Atop a 20 mm square mast, this housing encloses a vehicle's computer. Datum: the mast's top centre; x points away from the fish tank, z up. An M5 screw enters the mast. A 3 mm cover on the tank side, 170 mm wide (y) and 110 mm high with its outer face at x = -40, carries a fan, which blows inward, and boards that reach 38 mm inward from its inner face; its lip enters the housing's mouth by 2 mm, and it is held by tapping screws 6.5 mm in from its edges. A 190 g lidar stands on top with four M3 screws on a 40 mm square round y = -44. A stop button for a 16.2 mm hole, 28 mm deep, faces +x at y = 45, z = 75. On the -y side two clips, at x = ±24 with M3 screws at z = 44 and 68, hold a 220 g power bank, 138 x 16 x 66 mm, 3.5 mm off the wall with its underside at z = 14; its inner end at x = -59 must resist its plug's push. Two 4.5 mm cables come up from the mast. Leads also come in from the webcam, with a USB plug 15 x 7.5 mm, from the power bank and from the lidar. Two a year.

Bosses, a mast socket and a hook on one thin shell, twice a year: I print it in PA12, which needs no tool and no supports.

Depth comes first. Boards reach 38 mm in from the cover and the button 28 mm from the front. With the front face at x = 40, 11 mm remains between them for leads. Walls are 3 mm.

A socket 12 mm deep fits over the mast with 0.5 mm play, so on its single M5 screw the head can turn by less than 2 degrees. The floor is 6 mm thick there.

The lidar's screws go in from inside. Four 7 mm holes in the floor, straight below, pass the driver and let air out. One of them also takes a mast cable, and a fifth takes the other. An 18 mm window in the front takes the USB leads.

Corner bosses have 2.3 mm pilots, 10 mm deep, for the cover's screws. A hook 24 mm high reaches 12 mm out behind the power bank and takes the plug's push, which the clips can't.

The model, in CadQuery:

```python
"""Computer box."""

import cadquery as cq

CLEAR = {2.5: 2.9, 3: 3.4, 4: 4.5, 5: 5.5}  # clearance holes by thread
PILOT_D, PILOT_DEPTH = 2.3, 10  # for 2.9 tapping screws in plastic
PROFILE = 20
PROFILE_R = 1.5
HEAD_X, HEAD_Y, HEAD_H, HEAD_WALL, HEAD_R = 80, 170, 110, 3, 5
CORNER_BOSS = 7
LIP_H = 2
LIP_PLAY = 0.3
SOCKET_H, SOCKET_PLAY, HEAD_FLOOR, ACCESS_D = 12, 0.5, 6, 7
LIDAR_Y = -44
LIDAR_SCREWS = 40
HEAD_WINDOW_D, HEAD_WINDOW_Z = 18, 62
STOP_AT = (45, 75)
STOP_D = 16
FLOOR_HOLES = [(a * LIDAR_SCREWS / 2, LIDAR_Y + b * LIDAR_SCREWS / 2) for a in (-1, 1) for b in (-1, 1)]
CABLE_HOLES = [(LIDAR_SCREWS / 2, s * (LIDAR_SCREWS / 2 - LIDAR_Y)) for s in (1, -1)]
BANK_L = 138
BANK_H = 66
BANK_X = 10
BANK_Z = 14
CLIP_W = 12
CLIP_AT = 24
CLIP_SCREWS = (30, 54)
CLIP_PLAY = 0.5
BANK_STOP_H, BANK_STOP_T, BANK_STOP_HOOK = 24, 3, 12


def corners(x, y):
    return [(a * x / 2, b * y / 2) for a in (-1, 1) for b in (-1, 1)]


def break_circles(part, diameter, size):
    """Chamfers the round edges of one diameter."""
    return part.edges("%CIRCLE").filter(lambda e: abs(2 * e.radius() - diameter) < 1e-3).chamfer(size)


def outline(points, z, height):
    """An upright prism through corners (x, y, radius)."""
    prism = cq.Workplane("XY", origin=(0, 0, z)).polyline([p[:2] for p in points]).close().extrude(height)
    for radius in sorted({p[2] for p in points} - {0}):
        spots = [(x, y) for x, y, r in points if r == radius]
        prism = (
            prism.edges("|Z")
            .filter(lambda e: any(abs(e.Center().x - x) + abs(e.Center().y - y) < 1e-5 for x, y in spots))
            .fillet(radius)
        )
    return prism


def lid_screws(length, width, wall):
    return corners(length - 2 * wall - CORNER_BOSS, width - 2 * wall - CORNER_BOSS)


def box_room(plane, length, width, wall, depth):
    """The inside of a box, less a screw boss in each corner."""
    bosses = (
        cq.Workplane(plane)
        .pushPoints(corners(length - 2 * wall, width - 2 * wall))
        .rect(2 * CORNER_BOSS, 2 * CORNER_BOSS)
        .extrude(-depth)
        .edges("|X")
        .fillet(3)
    )
    return cq.Workplane(plane).rect(length - 2 * wall, width - 2 * wall).extrude(-depth).cut(bosses)


HEAD_RIM = HEAD_X / 2 - HEAD_WALL
HEAD_MOUTH = cq.Plane(origin=(-HEAD_RIM, 0, HEAD_H / 2), xDir=(0, -1, 0), normal=(-1, 0, 0))
CLIP_HOLES = [(x, BANK_Z + z) for x in (-CLIP_AT, CLIP_AT) for z in CLIP_SCREWS]

part = (
    cq.Workplane(HEAD_MOUTH)
    .rect(HEAD_Y, HEAD_H)
    .extrude(HEAD_WALL - HEAD_X)
    .edges("|X")
    .fillet(HEAD_R)
    .faces(">X")
    .edges()
    .fillet(2)
    .cut(box_room(HEAD_MOUTH, HEAD_Y, HEAD_H, HEAD_WALL, 2 * HEAD_RIM))
)

# the window for the USB leads, and the stop button's hole
front = cq.Workplane("YZ", origin=(HEAD_X / 2, 0, 0))
part = part.cut(front.center(0, HEAD_WINDOW_Z).circle(HEAD_WINDOW_D / 2).extrude(-HEAD_WALL))
part = part.cut(front.center(*STOP_AT).circle((STOP_D + 0.2) / 2).extrude(-HEAD_WALL))
part = break_circles(part, HEAD_WINDOW_D, 0.8)

# a hook behind the power bank takes the push of its plug
wall, behind = -HEAD_Y / 2, -HEAD_Y / 2 - LIP_PLAY
end, root = BANK_X - BANK_L / 2, -CLIP_AT - CLIP_W / 2 - CLIP_PLAY
hook = outline(
    [
        (root, wall, 0),
        (-HEAD_RIM, wall, 0),
        (-HEAD_RIM, behind, 0),
        (end - BANK_STOP_T, behind, 2),
        (end - BANK_STOP_T, behind - BANK_STOP_HOOK, 1),
        (end, behind - BANK_STOP_HOOK, 1),
        (end, behind - BANK_STOP_T, 1),
        (root, behind - BANK_STOP_T, 0),
    ],
    BANK_Z + (BANK_H - BANK_STOP_H) / 2,
    BANK_STOP_H,
)
part = part.union(hook)

# socket for the mast, under a floor that is thickened up to the lid's lip
bore = (
    cq.Workplane("XY")
    .rect(PROFILE + SOCKET_PLAY, PROFILE + SOCKET_PLAY)
    .extrude(-SOCKET_H)
    .edges("|Z")
    .fillet(PROFILE_R)
)
socket = (
    cq.Workplane("XY")
    .rect(PROFILE + 7, PROFILE + 7)
    .extrude(-SOCKET_H)
    .edges("|Z")
    .fillet(4)
    .cut(bore)
)
socket = socket.newObject(socket.faces("<Z").val().innerWires()[0].Edges()).chamfer(1)
part = part.union(socket)

floor_x = 2 * HEAD_RIM - LIP_H - LIP_PLAY
floor = cq.Workplane("XY", origin=(HEAD_RIM - floor_x, 0, HEAD_WALL)).box(
    floor_x,
    HEAD_Y - 2 * HEAD_WALL - CORNER_BOSS,
    HEAD_FLOOR - HEAD_WALL,
    centered=(False, True, False),
)
part = part.union(floor)
part = part.cut(cq.Workplane("XY").circle(CLEAR[5] / 2).extrude(HEAD_FLOOR))
part = part.cut(
    cq.Workplane(HEAD_MOUTH)
    .pushPoints(lid_screws(HEAD_Y, HEAD_H, HEAD_WALL))
    .circle(PILOT_D / 2)
    .extrude(-PILOT_DEPTH)
)

# the holes for the driver also let the cables in and the fan's air out
part = part.cut(
    cq.Workplane("XY")
    .pushPoints([*FLOOR_HOLES, CABLE_HOLES[0]])
    .circle(ACCESS_D / 2)
    .extrude(HEAD_FLOOR)
)
part = part.cut(
    cq.Workplane("XY", origin=(0, 0, HEAD_H - HEAD_WALL))
    .circle(ACCESS_D / 2)
    .extrude(HEAD_FLOOR)
)
part = part.cut(
    cq.Workplane("XY", origin=(0, 0, HEAD_H))
    .pushPoints(FLOOR_HOLES)
    .circle(CLEAR[3] / 2)
    .extrude(-HEAD_WALL)
)
part = part.cut(
    cq.Workplane("XZ", origin=(0, -HEAD_Y / 2, 0))
    .pushPoints(CLIP_HOLES)
    .circle(CLEAR[3] / 2)
    .extrude(-HEAD_WALL)
)

result = part
```
